This is the lower arm of a heavy robot, 150 a year. Datum: the shoulder axis with the arm upright; x forward, z up, d outward from the shoulder gearbox's output face.

- Shoulder output, d 0: 270 mm spigot, 5 high, sixteen M16 threads on a 210 circle. Peak 15 kN m.
- Elbow output, z 1150, d 93, axis parallel: 220 mm spigot, 5 high, twelve M16 on 170. Peak 12 kN m.
- Balancing cylinder: a 40 mm pin at x -240, z 34, entering from the inside at d 172. It pulls with 34 kN.
- Shoulder buffers, 50 mm across, strike at radius 235, d -10, 30 mm either side of a line 40° above forward.
- Elbow buffers, 40 mm across, strike at radius 209 below the elbow, d 28, 30 mm either side of the arm's line.
- Zero marks: a 6 mm pin in the arm stands over a notch in each gearbox's case, at radius 169 straight ahead of the shoulder axis, and at radius 139 from the elbow axis, 45° below forward.
- Also screwed on: lids, a cable bush at each end, an earth lug (M6) and three holders for a dress pack (M10).

A 35 mm cable bundle must run protected from shoulder to elbow.

Two gearbox seats, a pin boss, two stops and a cable way in one piece call for a casting. Ductile iron in sand suits 150 a year and takes the blows at the stops.

The body is a closed box with 13 mm walls, and the cables run inside it. Near z 800 it measures about 268 x 162 mm. With its rounded corners its section modulus there is some 660,000 mm³. The cylinder's 34 kN, at most 242 mm from the shoulder axis, can add 8 kN m to the gearbox's 15, and 23 kN m gives about 35 MPa. The wall serves stiffness more than strength.

One core forms the hollow. It is held at both ends through round mouths of 250 and 210 mm, and the same mouths let a hand reach the M16 screws. Those pass through flanges 25 mm thick. The cable holes are cored at 42 and drilled to 50 mm.

The pin's ear, the shoulder nose and the elbow finger are cast on. Nose and finger are 60 mm wide, to meet the buffers on both flanks.

The part in build123d (millimetres):

```python
"""Link arm, upright. The origin is on the shoulder axis, with x forward and z up; y is -120 - d."""

import math
from bisect import bisect
from collections import namedtuple
from functools import cache
from itertools import accumulate
from build123d import *

LINK_LENGTH = 1150
ZERO_NOTCH = {"A1": 0, "A2": 0, "A3": -45, "A4": 0, "A5": 45, "A6": 90}
ZERO_PIN_D, ZERO_PIN_L = 6, 24
PITCH = {3: 0.5, 4: 0.7, 5: 0.8, 6: 1, 8: 1.25, 10: 1.5, 12: 1.75, 16: 2, 20: 2.5, 24: 3}
CLEAR = {3: 3.4, 4: 4.5, 5: 5.5, 6: 6.6, 8: 9, 10: 11, 12: 13.5, 16: 17.5, 20: 22, 24: 25}
LEAD_IN = 0.5
PRESS = 0.02
Reducer = namedtuple("Reducer", "flange pilot carrier depth thick length pcd count screw out_pcd out_count out_screw bore ratio kg")
REDUCER = {  # cycloidal units; the case flange bears on z = 0 and the output faces +z
    "A1": Reducer(570, 460, 400, 105, 26, 38, 530, 20, 16, 340, 16, 16, 150, 55, 130),
    "A2": Reducer(396, 330, 270, 76, 32, 80, 364, 24, 16, 210, 16, 16, 50, 267, 92),
    "A3": Reducer(326, 270, 220, 40, 22, 88, 298, 16, 12, 170, 12, 16, 50, 252, 50),
    "A4": Reducer(238, 200, 150, 22, 18, 82, 218, 12, 10, 130, 10, 10, 56, 92, 22),
    "A5": Reducer(238, 200, 160, 16, 18, 88, 218, 16, 8, 120, 12, 12, 40, 100, 22),
    "A6": Reducer(202, 170, 140, 14, 14, 43, 186, 12, 8, 122, 16, 8, 22, 155, 10)}
RECESS = 5  # each link is centred this deep on its reducer's output
SHOULDER_FACE = -40
NOSE_ANGLE, NOSE_W, NOSE_R, NOSE_Y, NOSE_TIP = 40, 60, (208, 262), (-166, -118), -84
LINK = [(-30, -462, -282, -186, 186, 5), (130, -482, -284, -184, 184, 6), (300, -484, -290, -166, 166, 6), (550, -472, -294, -144, 144, 6), (800, -444, -282, -134, 134, 6), (1000, -408, -256, -138, 138, 6), (1150, -390, -246, -144, 144, 6)]  # z; y from, to; x from, to
LINK_WALL, HUB_R, HUB_OUT, HEAD_R, HEAD_OUT, LINK_FLANGE = 13, 196, -380, 162, -414, 25
HUB_MOUTH = 250
HEAD_MOUTH = 210
LID_RIM = 20
ARCH_R = 149
EAR_R, EAR_ANGLE, EAR_D, EAR_FACE, EAR_OUT = 242, 172, 100, -292, -362
LINK_BOSSES = [(-490, 440), (-475, 640)]  # y, z: seats for a dress pack's holders
ENTRY_ANGLE, ENTRY_Y, EXIT_AT, EXIT_WAY = 155, -178, (0, -262, 820), (0, 2, 1)  # where the cables go in and come out
FINGER_W = 60
FINGER_R = (184, 234)
FINGER_TIP = -131
PIN_D = 40
ELBOW_FACE = -125
HUB_BOSS = (-53, -270)
ARM_GRIP = (35, 50)
BUSH_EDGE = 7
BUSH_CORE = 42
HUB_HOLES = (52, 52)
BELL_HOLES = (44, 112)


def section(x, y0, y1, z0, z1, n, mid, slope, side):
    """The outline across X at x: y0 to y1 wide at height mid, z0 to z1 high. n: 2 an ellipse, 3 full, 6 nearly square; (above, below) if they differ. Both halves lean in from mid by slope, the draft."""
    y, half, edges = (y0 + y1) / 2, (y1 - y0) / 2, []
    for high, power in zip((z1 - mid, z0 - mid), n if isinstance(n, tuple) else (n, n)):
        if abs(high) < 1e-6:
            edges.append(Edge.make_line((x, y1, mid), (x, y0, mid)))
            continue
        lean = min(slope * abs(high), 0.6 * half)
        turns = [k * math.pi / 400 for k in range(401)]
        rise = [abs(math.sin(t)) ** (2 / power) if 0 < k < 400 else 0 for k, t in enumerate(turns)]
        fine = [Vector(x, y + (half - lean * r) * math.copysign(abs(math.cos(t)) ** (2 / power), math.cos(t)), mid + high * r) for t, r in zip(turns, rise)]
        run = [0, *accumulate((b - a).length for a, b in zip(fine, fine[1:]))]
        spots = [(bisect(run, s := run[-1] * k / 12) - 1, s) for k in range(1, 12)]
        points = [fine[0], *(fine[i] + (fine[i + 1] - fine[i]) * ((s - run[i]) / (run[i + 1] - run[i])) for i, s in spots), fine[-1]]
        ways = [Vector(0, -lean, way * high).normalized() * (run[-1] / 12) for way in (1, -1)]
        edges.append(Edge.make_spline(points, ways, parameters=list(range(13)), scale=False))
    return Wire([edges[side < 0], Edge.make_line((x, y0, mid), (x, y1, mid))] if side else edges)


def rounded(s, depth, how):
    """Rows that close the end s over depth: a "dome", a barrel about "y" or "z" (which narrows at its tip, for draft), or "flat" with an edge of that radius."""
    x, y0, y1, z0, z1, n, mid = s
    y, out = (y0 + y1) / 2, []
    for f in (0.12, 0.2, 0.3, 0.4, 0.5, 0.6, 0.7, 0.8, 0.87, 0.93, 0.97, 0.99, 1):
        fy, fz = {"dome": (f, f), "y": (1, f), "z": (f, 1 - (1 - f) ** 4 * 1.3), "flat": (1, 1)}[how]
        edge = abs(depth) * (1 - f) * (how == "flat")
        out.append((x + depth * (1 - math.sqrt(1 - f * f)), y + (y0 - y) * fy + edge, y + (y1 - y) * fy - edge, mid + (z0 - mid) * fz + edge, mid + (z1 - mid) * fz - edge, n, mid))
    return out


def even(rows):
    """Rows at even steps, on curves that pass through the given ones and never overshoot them: a loft through uneven sections bulges."""
    flat = [(*r[:5], *(r[5] if isinstance(r[5], tuple) else (r[5], r[5])), r[6]) for r in rows]
    steps = [math.hypot(b[0] - a[0], max(abs(v - u) for u, v in zip(a[1:5], b[1:5]))) for a, b in zip(flat, flat[1:])]
    rates = [[(v - u) / h for u, v in zip(a, b)] for a, b, h in zip(flat, flat[1:], steps)]
    slopes = [rates[0], *([2 * p * q / (p + q) if p * q > 0 else 0 for p, q in zip(a, b)] for a, b in zip(rates, rates[1:])), rates[-1]]
    out, count = [], min(max(round(sum(steps) / 15), 20), 40)
    for i in range(count):
        s, k = i * sum(steps) / (count - 1), 0
        while k < len(steps) - 1 and s > steps[k]:
            s, k = s - steps[k], k + 1
        t, h = s / steps[k], steps[k]
        r = [(1 + 2 * t) * (1 - t) ** 2 * a + t * (1 - t) ** 2 * h * p + t * t * (3 - 2 * t) * b + t * t * (t - 1) * h * q for a, b, p, q in zip(flat[k], flat[k + 1], slopes[k], slopes[k + 1])]
        out.append((*r[:5], (r[5], r[6]), r[7]))
    return out


def laid(rows, wall, start, end, past):
    rows = [(*r[:5], r[5] if len(r) > 5 else 2.5, r[6] if len(r) > 6 else (r[3] + r[4]) / 2) for r in rows]
    if wall:
        slope = lambda k, i: (rows[min(k + 1, len(rows) - 1)][i] - rows[max(k - 1, 0)][i]) / (rows[min(k + 1, len(rows) - 1)][0] - rows[max(k - 1, 0)][0])
        rows = [(r[0], *(r[i] + wall * math.hypot(1, slope(k, i)) * (1 if i % 2 else -1) for i in range(1, 5)), *r[5:]) for k, r in enumerate(rows)]
    for way, how in ((1, start), (-1, end)):
        first, rest = (rows[0], rows[1:]) if way > 0 else (rows[-1], rows[-2::-1])
        first = (first[0] + way * (wall if how else -past * bool(wall)), *first[1:])
        rows = ((rounded(first, way * max(how[0] - wall, 1), how[1]) if how else [first]) + rest)[::way]
    return even(rows)


def body(rows, wall=0.0, start=None, end=None, side=0, past=1.0, draft=1.5, at=Plane.XY):
    """A smooth solid along X through rows (x, y0, y1, z0, z1, n, mid); n and mid may be left off; mid = z0 (a flat bottom) is for solid bodies with square or dome ends only.
    start, end: (depth, "dome", "y", "z" or "flat") closes that end inside the first or last x, round or with an edge radius, and the next row lies further in than depth; None cuts it square and leaves it open.
    With wall: the room inside, which runs past an open end. side: 1 or -1 gives only what lies above or below mid; a room then reaches 1 past it, so that a half shell is the one less the other. at: where X, Y and Z lie."""
    rows = [(*r[:6], r[6] - side * bool(wall)) for r in laid(rows, wall, start, end, past)]
    near = [(rows[max(k - 1, 0)], rows[min(k + 1, len(rows) - 1)]) for k in range(len(rows))]
    steep = [min(math.hypot(1, max(abs(b[1] - a[1]), abs(b[2] - a[2])) / (b[0] - a[0])), 4) for a, b in near]
    return Solid.make_loft([at * section(*r, math.tan(math.radians(draft)) * s, side) for r, s in zip(rows, steep)])


X, Y, Z = Vector(1, 0, 0), Vector(0, 1, 0), Vector(0, 0, 1)
HERE, FLIP = Location(), Rot(180, 0, 0)


def facing(origin, way, across=None):
    """A place whose z points along way."""
    way = Vector(way).normalized()
    across = Vector(across) if across is not None else X if abs(way.X) < 0.7 else Y
    return Plane(origin, across - way * across.dot(way), way).location


def polar(r, angle):
    return r * math.cos(math.radians(angle)), r * math.sin(math.radians(angle))


def ring(at, pcd, count, start=None):
    """Places on a bolt circle; the first stands half a step from x unless a start is given."""
    return [at * Pos(*polar(pcd / 2, (180 / count if start is None else start) + 360 * k / count)) for k in range(count)]


def grid(at, dx, dy):
    return [at * Pos(s * dx / 2, t * dy / 2) for s in ((-1, 1) if dx else (0,)) for t in ((-1, 1) if dy else (0,))]


def outline(corners):
    """A sketch through corners (x, y) or (x, y, radius)."""
    face = Face(Wire.make_polygon([c[:2] for c in corners]))
    for x, y, r in (c for c in corners if len(c) > 2):
        face = face.fillet_2d(r, [face.vertices().sort_by_distance((x, y, 0))[0]])
    return face if face.normal_at().Z > 0 else -face


def half(profile, at=HERE):
    """The half section (r, z) of a round piece, and its axis: what revolve takes."""
    return (at * Plane.XZ.location) * outline(profile), Axis(at.position, Plane(at).z_dir)


def oblong(w, h, r=0, at=HERE):
    return at * outline([(s * w / 2, t * h / 2, r)[:3 if r else 2] for s, t in ((-1, -1), (1, -1), (1, 1), (-1, 1))])


def pear(r0, r1, apart, at=HERE):
    """The outline round two circles, the second one along x."""
    a = math.degrees(math.acos((r0 - r1) / apart))
    (x0, y0), (x1, y1) = polar(r0, a), polar(r1, a)
    p, q, r, s = (x0, y0), (x0, -y0), (apart + x1, -y1), (apart + x1, y1)
    return at * Face(Wire([Edge.make_three_point_arc(p, (-r0, 0), q), Edge.make_line(q, r), Edge.make_three_point_arc(r, (apart + r1, 0), s), Edge.make_line(s, p)]))


def rod(d, z0, z1, at=HERE):
    return Solid.make_cylinder(d / 2, z1 - z0, Plane(at * Pos(0, 0, z0)))


def block(x0, x1, y0, y1, z0, z1, at=HERE):
    return Solid.make_box(x1 - x0, y1 - y0, z1 - z0, Plane(at * Pos(x0, y0, z0)))


Cut = namedtuple("Cut", "kind at d depth above fine cone", defaults=[0, None, 0])


def tapped(places, size, depth):
    return [Cut("tap", at, size, depth) for at in places]


def drilled(places, d, wall):
    return [Cut("drill", at, d, wall) for at in places]


def spot_faced(places, d, above):
    return [Cut("spot", at, d, 0, above) for at in places]


def bored(at, d, depth, cone=0):
    return [Cut("bore", at, d, depth, cone=cone)]


def flare(cone, angle=30):
    return cone * math.tan(math.radians(angle))


def cutter(c):
    r = c.d / 2
    if c.kind == "tap":
        core, floor = r - PITCH[c.d] / 2, -c.depth - 2 * PITCH[c.d]
        profile = [(0, 0), (r, 0), (r, -c.depth), (core, -c.depth), (core, floor), (0, floor - core * math.tan(math.radians(20)))]
    elif c.kind == "dowel":
        profile = [(0, 0), (r, 0), (r, -c.depth), (r - 0.1, -c.depth), (r - 0.1, -c.depth - 1), (0, -c.depth - 1 - r * math.tan(math.radians(20)))]
    elif c.kind == "ream blind":
        profile = [(0, 0), (r, 0), (r, -c.depth), (r - 0.15, -c.depth), (0, -c.depth - (r - 0.15) * math.tan(math.radians(31)))]
    elif c.kind == "bore":
        profile = [(0, 0), (r + (flare(c.cone) or LEAD_IN), 0), (r, -(c.cone or LEAD_IN)), (r, -c.depth), (0, -c.depth)]
    else:
        return rod(c.d, -c.depth, c.above, c.at)
    face, axis = half(profile, c.at)
    return Solid.revolve(face, 360, axis)


def holes(cuts):
    """Takes the seats, then the spot faces, then the holes out of the piece being built."""
    for c in (c for c in cuts if c.kind == "bore"):
        add(cutter(c), mode=Mode.SUBTRACT)
    for kinds in (("spot",), ("drill", "ream", "ream blind", "dowel", "tap", "tap through")):
        if tools := [cutter(c) for c in cuts if c.kind in kinds]:
            add(tools, mode=Mode.SUBTRACT)


def bush_outline(spans, more=0, at=HERE):
    return oblong(*(span + 2 * (BUSH_EDGE + more) for span in spans), BUSH_EDGE + more, at)


def boss(at, high=16):
    """A small cast boss, whose top is the place."""
    revolve(*half([(0, 0), (18, -1.5, 3), (21, -high), (0, -high)], at))


def bush_seat(at, wall, spans):
    """The cored way of the arm's cables is drilled to size, with the bush's four screws round it."""
    return drilled([at], ARM_GRIP[1], wall) + tapped(grid(at, *spans), 5, 12)


def zero_hole(at, kind="ream blind"):
    return [Cut(kind, at, ZERO_PIN_D - PRESS, ZERO_PIN_L / 2)]


def beside_nose(axis, face):
    """The place of a zero pin on the face that looks at a reducer's case."""
    return face * Pos(*polar((REDUCER[axis].pilot + ZERO_PIN_D) / 2 + 1, -ZERO_NOTCH[axis]))


def output_ring(axis, at):
    return ring(at, REDUCER[axis].out_pcd, REDUCER[axis].out_count)


PIN_DEPTH = 55
HUB_IN, HEAD_IN = SHOULDER_FACE - REDUCER["A2"].length + RECESS, ELBOW_FACE - REDUCER["A3"].length + RECESS
HUB_FACE, HEAD_FACE = facing((0, HUB_IN, 0), Y), facing((0, HEAD_IN, LINK_LENGTH), Y)
HUB_LID, HEAD_LID = facing((0, HUB_OUT, 0), -Y), facing((0, HEAD_OUT, LINK_LENGTH), -Y)
HUB_SCREWS, HEAD_SCREWS = (output_ring(a, at * Pos(0, 0, -RECESS - LINK_FLANGE) * FLIP) for a, at in (("A2", HUB_FACE), ("A3", HEAD_FACE)))
EAR_SEAT = facing((0, EAR_FACE, 0), -Y) * Rot(0, 0, EAR_ANGLE) * Pos(EAR_R, 0)
ENTRY = Rot(0, -ENTRY_ANGLE, 0) * facing((HUB_R + 4, ENTRY_Y, 0), X)
EXIT, LINK_EARTH = facing(EXIT_AT, EXIT_WAY, Z), HUB_FACE * Pos(0, 0, -RECESS - LINK_FLANGE) * FLIP
BOSS_SEATS = [facing((0, y, z), -Y) for y, z in LINK_BOSSES] + [Rot(0, -HUB_BOSS[0], 0) * facing((HUB_R + 10, HUB_BOSS[1], 0), X)]
EAR_SCREW, A2_ZERO, A3_ZERO = EAR_SEAT * Pos(0, 0, EAR_FACE - EAR_OUT - 2), beside_nose("A2", HUB_FACE), beside_nose("A3", HEAD_FACE)
LINK_CUTS = (tapped(BOSS_SEATS, 10, 14) + bored(HUB_FACE, REDUCER["A2"].carrier, RECESS) + drilled(output_ring("A2", HUB_FACE * Pos(0, 0, -RECESS)), CLEAR[16], LINK_FLANGE)
             + bored(HEAD_FACE, REDUCER["A3"].carrier, RECESS) + drilled(output_ring("A3", HEAD_FACE * Pos(0, 0, -RECESS)), CLEAR[16], LINK_FLANGE)
             + spot_faced([*HUB_SCREWS, *HEAD_SCREWS, LINK_EARTH], 28, 2) + tapped([LINK_EARTH], 6, 12) + bored(EAR_SEAT * FLIP, PIN_D, PIN_DEPTH)
             + spot_faced([EAR_SCREW], 28, 2) + drilled([EAR_SCREW], CLEAR[16], EAR_FACE - EAR_OUT - 2 - PIN_DEPTH) + zero_hole(A2_ZERO) + zero_hole(A3_ZERO)
             + tapped(ring(HUB_LID, HUB_MOUTH + LID_RIM, 6) + ring(HEAD_LID, HEAD_MOUTH + LID_RIM, 6), 6, 12) + bush_seat(ENTRY, 30, HUB_HOLES) + bush_seat(EXIT, 55, BELL_HOLES))
UPRIGHT = Plane((0, 0, 0), Z, -X)


@cache
def link_outside():
    hub, head = HUB_OUT - HUB_IN, HEAD_OUT - HEAD_IN
    with BuildPart() as part:
        add(body(LINK, at=UPRIGHT))
        revolve(*half([(0, 0), (HUB_R - 6, 0), (HUB_R, -12), (HUB_R, hub, 42), (0, hub)], HUB_FACE * Rot(0, 0, 90)))
        fillet([e for e in part.edges(Select.NEW) if (e @ 0.5).Z > 0], 70)
        revolve(*half([(0, 0), (HEAD_R - 4, 0), (HEAD_R, -4), (HEAD_R, head, 32), (0, head)], HEAD_FACE * Rot(0, 0, -90)))
        fillet(part.edges(Select.NEW), 3)
        extrude(pear(EAR_D / 2, 90, 120, EAR_SEAT * Rot(0, 0, 180)), EAR_FACE - EAR_OUT)
        nose = facing((0, NOSE_Y[1], 0), -Y) * Rot(0, 0, NOSE_ANGLE)
        extrude(oblong(NOSE_R[1] - HUB_R + 26, NOSE_W, 6, nose * Pos((NOSE_R[1] + HUB_R - 26) / 2, 0)), NOSE_Y[1] - NOSE_Y[0])
        extrude(oblong(NOSE_R[1] - NOSE_R[0], NOSE_W, 6, nose * Pos(sum(NOSE_R) / 2, 0)), NOSE_Y[1] - NOSE_TIP)
        low, high = LINK_LENGTH - FINGER_R[1], LINK_LENGTH - FINGER_R[0]
        finger = [(-290, low - 36), (HEAD_IN, low, 60), (FINGER_TIP, low, 6), (FINGER_TIP, high, 6), (HEAD_IN - 6, high, 12), (HEAD_IN - 6, high + 30), (-290, high + 30)]
        extrude(facing((-FINGER_W / 2, 0, 0), X) * outline(finger), FINGER_W)
        extrude(bush_outline(HUB_HOLES, 2, ENTRY), -16)
        extrude(bush_outline(BELL_HOLES, 3, EXIT), -46)
        for seat in BOSS_SEATS:
            boss(seat)
        revolve(*half([(0, 0), (ARCH_R, 0), (ARCH_R + 3, 120), (0, 120)], HUB_LID * Rot(0, 0, -90)), mode=Mode.SUBTRACT)
    return part.part


@cache
def link_room():
    with BuildPart() as part:
        add(body(LINK, LINK_WALL, at=UPRIGHT))
        add(block(-300, 300, -500, 0, -100, 60), mode=Mode.SUBTRACT)
        for face, turn, r, deep, mouth in ((HUB_FACE, 90, HUB_R, HUB_OUT - HUB_IN, HUB_MOUTH), (HEAD_FACE, -90, HEAD_R, HEAD_OUT - HEAD_IN, HEAD_MOUTH)):
            floor, at = -RECESS - LINK_FLANGE - 2, face * Rot(0, 0, turn)
            add(rod(2 * r - 56, deep - 120, 10, at), mode=Mode.SUBTRACT)
            revolve(*half([(0, floor), (r - 16, floor, 8), (r - 16, deep + 20, 26), (mouth / 2, deep + 20), (mouth / 2, deep - 10), (0, deep - 10)], at))
        add(rod(BUSH_CORE, -40, 10, ENTRY))
        add(rod(BUSH_CORE, -60, 10, EXIT))
        revolve(*half([(0, 38), (19, 38, 12), (21, 100), (0, 100)], EAR_SEAT * facing((0, 0, 35), -X)))  # cores the ear's root
    return part.part


@cache
def make_link_arm():
    with BuildPart() as part:
        add(link_outside())
        add(link_room(), mode=Mode.SUBTRACT)
        holes(LINK_CUTS)
    return part.part


result = make_link_arm()
```
